At the end of a robot's forearm, a fork holds the wrist body, which tilts ±132°. Datum: where the tilt axis (y) crosses the forearm's axis (x, forward); mm.

- Forearm: face x −246, spigot Ø92 x 4, eight M5 in pairs on Ø114, 6 mm dowel at radius 56.
- Wrist body: Ø107 at its widest; tilted fully, its drive reaches x −107 between the cheeks.
- Tilt reducer, from −y: face y −70, pilot Ø86, twelve M5 on Ø96.
- Pivot, from +y: face y 67, pilot Ø63, four M4 on Ø72.
- Tilt motor: 60 square, 118 long, flange at y −76, x −164.8; its plate takes M5 at x −167.8 and −134.8, z ±40.
- Covers seal on y ±76, held by eight M4 at −y and six at +y.
- Also on y 76: an M5 for the clip of the wrist's leads at x −52, z −6.25, and an M5 for the earth wire at x −66, z 22.
- At zero tilt, a 4 mm gauge pin slides through the −y cheek into the wrist body, at x 60, z 0.
- A harness of about Ø10 arrives through the forearm and needs tying.
- Loads: about 250 N m at the forearm joint, 127 N m of tilt torque.
- Light weight matters. 300 a year, dusty hall.

Weight at the end of the arm costs torque at every joint, and the shape is hollow in three directions. That calls for a cored A356 sand casting, milled on three sides.

The cheeks stand 112 mm apart, so the Ø107 body passes with 2.5 mm on each side. The throat runs back to x −123, 16 mm behind the body's drive at full tilt. Away from the seats, each cheek is 20 mm thick. The reducer's cheek is the taller, 132 mm across the tilt axis, as it carries the Ø107 drive and the belt; the pivot's is slimmed to 88 mm.

The motor lies in a 72 x 70 mm bay behind the throat, open to both sides and to the forearm. A cast Ø8 bar across it holds the harness.

At the forearm joint, eight M5 on Ø114 see about 4 × 250 / (8 × 0.114) = 1.1 kN each from bending. Spigot and dowel locate the joint.

CAD program (FreeCAD, mm):

```python
"""Wrist housing."""

import FreeCAD as App
import Part
from FreeCAD import Vector
from math import acos, atan2, cos, degrees, hypot, radians, sin, tan

PITCH = {4: 0.7, 5: 0.8}
LEAD = 0.5  # lead-in chamfers
STOCK = 3  # on cast faces that are machined
DRAFT = 1.5


def face_at(way, level, u=0, v=0):
    """A placement that looks along way. u and v are the two other coordinates, in the order x, y, z."""
    sign = 1 if way[0] == "+" else -1
    origin, x_dir, z_dir = {"X": (Vector(level, u, v), Vector(0, 1, 0), Vector(sign, 0, 0)),
                            "Y": (Vector(u, level, v), Vector(1, 0, 0), Vector(0, sign, 0)),
                            "Z": (Vector(u, v, level), Vector(1, 0, 0), Vector(0, 0, sign))}[way[1]]
    return App.Placement(origin, App.Rotation(x_dir, z_dir.cross(x_dir), z_dir, "ZXY"))


def polar(r, angle, centre=(0, 0)):
    return centre[0] + r * cos(radians(angle)), centre[1] + r * sin(radians(angle))


def circle_of(count, d, first=0, centre=(0, 0)):
    return [polar(d / 2, first + 360 * k / count, centre) for k in range(count)]


def clusters(groups, each, d, step, first, centre=(0, 0)):
    return [polar(d / 2, first + 360 * g / groups + step * (k - (each - 1) / 2), centre) for g in range(groups) for k in range(each)]


def corners(width, height, centre=(0, 0)):
    return [(centre[0] + i * width / 2, centre[1] + j * height / 2) for i, j in ((1, 1), (-1, 1), (-1, -1), (1, -1))]


def placed(shape, place):
    return shape.transformed(place.toMatrix())


def outline(points, radius, sharp=()):
    """A closed wire in XY with rounded corners, except at the sharp points."""
    arcs = []
    for k, point in enumerate(points):
        p = Vector(*point, 0)
        if point in sharp:
            arcs.append((p, None, p))
            continue
        before = (Vector(*points[k - 1], 0) - p).normalize()
        after = (Vector(*points[(k + 1) % len(points)], 0) - p).normalize()
        half = before.getAngle(after) / 2
        middle = (before + after).normalize()
        arcs.append((p + before * (radius / tan(half)),
                     p + middle * (radius / sin(half) - radius),
                     p + after * (radius / tan(half))))
    edges = []
    for k, (start, middle, end) in enumerate(arcs):
        if middle is not None:
            edges.append(Part.Arc(start, middle, end).toShape())
        edges.append(Part.LineSegment(end, arcs[(k + 1) % len(arcs)][0]).toShape())
    return Part.Wire(edges)


def oblong(width, height, radius):
    return outline(corners(width, height), radius)


def prism(wire, place, height):
    return placed(Part.Face(wire).extrude(Vector(0, 0, height)), place)


def spin(points, place):
    """Revolves (r, z) points about the placement's normal."""
    profile = [Vector(r, 0, z) for r, z in dict.fromkeys(points)]
    face = Part.Face(Part.makePolygon([*profile, profile[0]]))
    return placed(face.revolve(Vector(0, 0, 0), Vector(0, 0, 1), 360), place)


def holes(way, level, points, d, depth, thread=0, blind=False):
    """Holes that enter the face at level. With thread, they are tapped so deep."""
    drill = round(d - PITCH[d] + 0.001, 1) if thread else d
    r, core, full = d / 2, drill / 2, thread or depth
    point = [(core, -full), (core, -depth), (0, -depth - core * tan(radians(20)))] if blind else [(0, -full)]
    return [spin([(0, 0), (r, 0), (r, -full), *point], face_at(way, level, *p)) for p in points]


def tapped(way, level, points, size, length, through=False):
    return holes(way, level, points, size, length if through else length + 3 * PITCH[size], length, not through)


def seat(way, level, d, height, fit=False):
    """A round machined face at level, cleared to height above it. A fit is an H7 bore with a lead-in."""
    r, h = d / 2, height
    top = [(r, h - LEAD), (r + LEAD, h), (0, h)] if fit else [(r, h + 1), (0, h + 1)]
    return spin([(0, 0), (r, 0), *top], face_at(way, level))


def land(way, level, size, height, centre=(0, 0), corner=10):
    """An oblong machined face at level, cleared to height above it."""
    return prism(oblong(*size, corner), face_at(way, level, *centre), height + 1)


GAUGE_PINS = {"J5": 4}  # at zero, a pin of this size slides through reamed holes in both links
DOWEL = (6, 16)
W25_D = 107
W25_CASE = 86
W25_FACE = 28
W25_CASE_HOLES = circle_of(12, 96, 15)
BUNDLE = {"J5": 5.5}  # the diameter of the harness where it is clamped
CLIP_TAB = 9
NECK_X, NECK, NECK_PILOT = -246, (108, 109, 28), 92  # where the wrist housing begins, from the wrist centre
NECK_HOLES = clusters(4, 2, 114, 20, 45)
TUBE_DOWEL = [polar(56, 45)]  # in the forearm's end: clocks the wrist to the forearm's zero mark
TUBE_SPIGOT = 4
BELT_SIDE, CABLE_SIDE = (66, 60, 46), (44, 44, 30)  # each cheek: radius about the tilt axis, half its height at the rear, corner radius there
FORK_REAR = -216
FORK_PARTING = -60
FORK_SIDE, FORK_GAP, FORK_THROAT, FORK_BOSS = 76, 56, -123, (57, 48, 46.5)
COVER_SCREW_INSET = 6.5
BODY_SIDE = 42
J5_SEAT = -BODY_SIDE - W25_FACE
J5_MOTOR_AT = (-164.8, 0)  # the belt's centre distance
MOTOR_BAY = (72, 70)
MOTOR_PLATE_SLOTS = [(x, z) for x in (-3, 30) for z in (-40, 40)]
FORK_CLIP = (-52, -18)
FORK_BAR = (63, -15, 8)  # y, z, diameter: the forearm harness is tied to it


def cover_holes(cheek, stations, *nose):
    r, half, corner = cheek
    upper = [*(polar(r - COVER_SCREW_INSET, angle) for angle in nose),
             *((x, r - COVER_SCREW_INSET - (r - half) * x / (FORK_REAR + corner)) for x in stations),
             polar(corner - COVER_SCREW_INSET, 125, (FORK_REAR + corner, half - corner))]
    return [(x, way * z) for way in (1, -1) for x, z in upper]


COVER_HOLES = {"-Y": cover_holes(BELT_SIDE, (-37, -114), 49), "+Y": cover_holes(CABLE_SIDE, (-30, -114))}
SIDES = {"-Y": -1, "+Y": 1}
TRUNNION_SEAT, TRUNNION_PILOT, TRUNNION_FLANGE, TRUNNION_HOLES = 67, 63, (80, 4), circle_of(4, 72, 45)
FORK_FACES = [land(way, s * FORK_SIDE, (300, 150), STOCK, (-75, 0)) for way, s in SIDES.items()]
FORK_RECESS = [seat("-Y", J5_SEAT, W25_D + 1, FORK_SIDE + J5_SEAT),
               seat("+Y", TRUNNION_SEAT, TRUNNION_FLANGE[0] + 1, FORK_SIDE - TRUNNION_SEAT)]
FORK_BORE = [seat("-Y", 1 - FORK_BOSS[2], W25_CASE, 1 - J5_SEAT - FORK_BOSS[2], fit=True),
             seat("+Y", FORK_GAP - 1, TRUNNION_PILOT, TRUNNION_SEAT - FORK_GAP + 1, fit=True)]
FORK_CASE = [*tapped("-Y", J5_SEAT, W25_CASE_HOLES, 5, 11.5),
             *tapped("+Y", TRUNNION_SEAT, TRUNNION_HOLES, 4, TRUNNION_SEAT - FORK_GAP, True)]
FORK_COVER = [tool for way, s in SIDES.items() for tool in tapped(way, s * FORK_SIDE, COVER_HOLES[way], 4, 10.5)]
FORK_PLATE = tapped("-Y", -FORK_SIDE, [(J5_MOTOR_AT[0] + x, z) for x, z in MOTOR_PLATE_SLOTS], 5, 12.5)
FORK_CLIP_HOLE = tapped("+Y", FORK_SIDE, [(FORK_CLIP[0], FORK_CLIP[1] + BUNDLE["J5"] / 2 + CLIP_TAB)], 5, 11)
FORK_NECK = seat("-X", NECK_X, 146, STOCK)
FORK_PILOT = seat("-X", NECK_X + TUBE_SPIGOT + 1, NECK_PILOT, TUBE_SPIGOT + 1, fit=True)
FORK_TUBE = tapped("-X", NECK_X, NECK_HOLES, 5, 10)
FORK_DOWEL = holes("-X", NECK_X, TUBE_DOWEL, DOWEL[0], 11, blind=True)
FORK_EARTH = tapped("+Y", FORK_SIDE, [(-66, 22)], 5, 8)
FORK_ZERO = holes("-Y", -FORK_SIDE, [(60, 0)], GAUGE_PINS["J5"], FORK_SIDE - FORK_GAP + 1)


def neck_outline(place, width, height, radius):
    """A rounded oblong whose top and bottom fall away from the mould's parting."""
    a, b, c, d = corners(width, height - width * tan(radians(DRAFT)))
    top, bottom = (0, height / 2), (0, -height / 2)
    return placed(outline([a, top, b, c, bottom, d], radius, (top, bottom)), place)


def fork_outline(y, inset=0, cheek=BELT_SIDE):
    """A cheek of the wrist housing, or its cover."""
    r, corner, centre = cheek[0] - inset, cheek[2] - inset, (FORK_REAR + cheek[2], cheek[1] - cheek[2])
    angle = degrees(atan2(centre[1], centre[0]) - acos((r - corner) / hypot(*centre)))
    a, b, c = polar(r, angle), polar(corner, angle, centre), polar(corner, 180, centre)
    m = polar(corner, (angle + 180) / 2, centre)
    upper_a, upper_b, upper_m, upper_c = (Vector(x, y, z) for x, z in (a, b, m, c))
    lower_a, lower_b, lower_m, lower_c = (Vector(x, y, -z) for x, z in (a, b, m, c))
    return Part.Wire([
        Part.Arc(lower_a, Vector(r, y, 0), upper_a).toShape(),
        Part.LineSegment(upper_a, upper_b).toShape(),
        Part.Arc(upper_b, upper_m, upper_c).toShape(),
        Part.LineSegment(upper_c, lower_c).toShape(),
        Part.Arc(lower_c, lower_m, lower_b).toShape(),
        Part.LineSegment(lower_b, lower_a).toShape(),
    ])


def fork_body():
    cheeks = Part.makeLoft([fork_outline(-FORK_SIDE - 2), fork_outline(FORK_PARTING, -0.5), fork_outline(FORK_SIDE + 2, 0, CABLE_SIDE)], True, True)
    neck = Part.makeLoft([neck_outline(face_at("+X", x), *size) for x, size in ((NECK_X - 4, NECK), (NECK_X + 14, (114, 107, 32)), (-205, (136, 102, 38)), (-170, (144, 92, 38)))],
                         True, False, False, 8)
    body = cheeks.fuse(neck).removeSplitter()
    body = body.cut(prism(oblong(300, 2 * FORK_GAP, 10), face_at("+Z", -100, FORK_THROAT + 150), 200))
    boss = Part.makeCone(FORK_BOSS[0], FORK_BOSS[1], FORK_GAP - FORK_BOSS[2], Vector(0, -FORK_GAP, 0), Vector(0, 1, 0))
    body = body.fuse(boss).removeSplitter()
    foot = [e for e in body.Edges
            if isinstance(e.Curve, Part.Circle)
            and abs(e.Curve.Radius - FORK_BOSS[0]) < 0.01
            and abs(e.CenterOfMass.y + FORK_GAP) < 0.01]
    return body.makeFillet(4, foot)


def fork_room():
    """The tilt motor's bay, open to both sides and to the forearm, and the eyes for the reducer and the pivot"""
    room = Part.makeLoft([placed(oblong(MOTOR_BAY[0] - 2, high, 24), face_at("-Y", y, J5_MOTOR_AT[0] - 3)) for y, high in ((-58, 100), (58, 74))], True)
    room = room.makeFillet(5, [e for e in room.Edges if abs(abs(e.CenterOfMass.y) - 58) < 0.01])
    throat = []
    for x, across, high in ((NECK_X - 4, 43, 43), (NECK_X + 8, 43, 43), (-214, 54, 42), (-180, 62, 40)):
        ellipse = Part.Wire([Part.Ellipse(Vector(0, 0, 0), across, high).toShape()])
        throat.append(placed(ellipse, face_at("+X", x)))
    for piece in (
        prism(oblong(*MOTOR_BAY, 8), face_at("-Y", 36, *J5_MOTOR_AT), FORK_SIDE + 39),
        prism(oblong(MOTOR_BAY[0] - 6, 56, 12), face_at("+Y", 0, *J5_MOTOR_AT), FORK_SIDE + 3),
        Part.makeLoft(throat, True, True),
        Part.makeCylinder(W25_CASE / 2 - STOCK, FORK_SIDE + 3, Vector(0, 0, 0), Vector(0, -1, 0)),
        Part.makeCylinder(TRUNNION_PILOT / 2 - STOCK, FORK_SIDE + 3, Vector(0, 0, 0), Vector(0, 1, 0)),
    ):
        room = room.fuse(piece).removeSplitter()
    bar = Part.makeCylinder(FORK_BAR[2] / 2, 80, Vector(J5_MOTOR_AT[0] - 40, *FORK_BAR[:2]), Vector(1, 0, 0))
    return room.cut(bar)


fork = fork_body().cut(fork_room())
fork = fork.cut([*FORK_FACES, *FORK_RECESS, *FORK_BORE, FORK_NECK, FORK_PILOT]).removeSplitter()
fork = fork.cut([*FORK_CASE, *FORK_COVER, *FORK_PLATE, *FORK_CLIP_HOLE, *FORK_TUBE, *FORK_DOWEL, *FORK_EARTH, *FORK_ZERO])

result = fork.removeSplitter()
Part.show(result)
```
